- In a mist generator, a fan blows down through the lid of a liquid basin. This part turns the air down on to the liquid before it reaches the atomizers in front.
- Datum: lid underside z = 0, y forward, x = 0 on the centre line.
- Fan opening: 57 mm across, centred at y = −96. It must stay clear.
- A trough 98 mm wide and 22 deep hangs from the lid in front, its open rear end at y = −50. This part must shut that end.
- Basin walls: x = ±75 at the lid, ±73 at z = −38.
- Liquid: normally at z = −56, at most −41 before the feed is cut.
- A float moves behind y = −58, below z = −10.
- Threads: M4 in the lid at (±50, −61).
- Load: about 100 Pa of air. Oxidising disinfectant, constantly wet.
- 200 a year.

The air load is 100 Pa × 138 × 38 mm, about 0.5 N, so the part only has to keep its shape and withstand the liquid. A bent strip of 2 mm polypropylene does both.

The upright sheet stands with its front face at y = −50.5, half a millimetre behind the trough, and so shuts its end. It reaches 38 mm down. That leaves an 18 mm gap over the normal liquid level for the air, and 3 mm at the highest level before the feed is cut. It is 138 mm wide, which leaves about 4 mm to the sloping basin walls at its lower edge.

The flange runs back toward the fan, because the trough is in front. At 17 mm deep it ends exactly at the rim of the fan's opening and has room for the two 4.5 mm screw holes. It also stays well above the float. The blank is laser cut and bent hot once over a form.

The part in FreeCAD (millimetres):

```python
"""Baffle. Turns the fan's air down on to the liquid."""

import math

import FreeCAD as App
import Part
from FreeCAD import Vector

CLEAR = {3: 3.4, 4: 4.5, 5: 5.5, 6: 6.6}


def two(x, y):
    return [(-x, y), (x, y)]


PLATE_T = 2
BAFFLE_Y, BAFFLE, BAFFLE_SCREWS = -50.5, (138, 38, 17), two(50, -61)  # width, depth, flange


def bent(x, y, deep, flange, t, r):
    """The section of a bent sheet: one face runs down from (y, 0) and back along z = 0, and the metal lies inside."""
    outer = r + t
    cy, cz = y - outer, -outer  # centre of the bend

    def on_bend(radius):
        d = radius * math.sqrt(0.5)
        return Vector(x, cy + d, cz + d)

    a = Vector(x, y, -deep)
    b = Vector(x, y, cz)
    c = Vector(x, cy, 0)
    d = Vector(x, y - flange, 0)
    e = Vector(x, y - flange, -t)
    f = Vector(x, cy, -t)
    g = Vector(x, y - t, cz)
    h = Vector(x, y - t, -deep)
    curves = [
        Part.LineSegment(a, b),
        Part.Arc(b, on_bend(outer), c),
        Part.LineSegment(c, d),
        Part.LineSegment(d, e),
        Part.LineSegment(e, f),
        Part.Arc(f, on_bend(r), g),
        Part.LineSegment(g, h),
        Part.LineSegment(h, a),
    ]
    return Part.Face(Part.Wire([curve.toShape() for curve in curves]))


wide, deep, flange = BAFFLE
baffle = bent(-wide / 2, BAFFLE_Y, deep, flange, PLATE_T, PLATE_T).extrude(Vector(wide, 0, 0))
for x, y in BAFFLE_SCREWS:
    baffle = baffle.cut(Part.makeCylinder(CLEAR[4] / 2, PLATE_T + 2, Vector(x, y, -PLATE_T - 1)))

result = baffle
Part.show(result)
```
